Pairs of taper roller bearings carry the steering and axle pivots of a cargo carrier. At each pivot a flanged pin presses on a bearing, and a spacer under its flange sets how hard. Design that spacer.

- Gap to fill: 1 mm nominal, chosen to suit each pivot at assembly.
- It lies between a flat steel face and the pin's 94 mm flange, round a 40 mm pilot.
- Four M12 screws pass through on a 70 mm circle, at 45° to the axes. Some pivots also have two 12 mm dowels on that circle, at 0° and 180°.
- To remove the pin, two M8 jacking screws in the flange push at 90° and 270°.
- Clamping: about 60 kN a screw.
- Mud and salt water reach the joint's rim.
- 160 a year.

Thickness is the whole function here, so I start from rolled shim stock and leave both faces untouched. Stainless 304 needs no coating, which would add to the thickness. It resists rust in fresh water, but salt water can pit it in a tight joint, and the plain steel against it then rusts the faster. So once the screws are tight, the rim gets a bead of sealant and the flange's open holes are filled with grease. A laser cuts the outline, with no die to pay for at 160 a year, and the same drawing serves other thicknesses of stock. The cut leaves a burr, which would hold the flange off and upset the preload, so the outline and all holes are deburred before the thickness is measured.

The disc matches the flange at 94 mm. Its 41 mm bore clears the pilot by 0.5 mm all round, so the pilot alone does the centring. Six 13 mm holes take the screws and, where fitted, the dowels, so one shim suits every pivot. At 90° and 270° the metal stays whole: the jacking screws push on the shim and do not mark the face beneath. Where there are no dowels, the shim also goes on a quarter turn out, with open holes under the jacking screws, so the fitter checks through the flange's jacking holes that whole metal lies there.

Four screws press 240 kN on about 4,800 mm², or 50 MPa, which leaves the thickness as it was.

CAD program (FreeCAD, mm):

```python
"""Shim. Sets the preload of the pivot bearings; its thickness is chosen at assembly."""

import math
import FreeCAD as App
import Part
from FreeCAD import Vector


def sin(degrees):
    return math.sin(math.radians(degrees))


def cos(degrees):
    return math.cos(math.radians(degrees))


PIVOT_SEAL = (40, 62, 7)
SHIM = 1
CAP_D = 94
CAP_CIRCLE = 70
CAP_SCREW = 12
CAP_HOLES = [(CAP_CIRCLE / 2 * cos(a), CAP_CIRCLE / 2 * sin(a)) for a in (45, 135, 225, 315)]
DOWEL_HOLES = [(way * CAP_CIRCLE / 2, 0) for way in (1, -1)]
CAP_CLEAR = CAP_SCREW + 1

shim = Part.makeCylinder(CAP_D / 2, SHIM)
holes = [Part.makeCylinder(PIVOT_SEAL[0] / 2 + 0.5, SHIM + 2, Vector(0, 0, -1))]
for x, y in CAP_HOLES + DOWEL_HOLES:
    holes.append(Part.makeCylinder(CAP_CLEAR / 2, SHIM + 2, Vector(x, y, -1)))
shim = shim.cut(holes)

result = shim
Part.show(result)
```
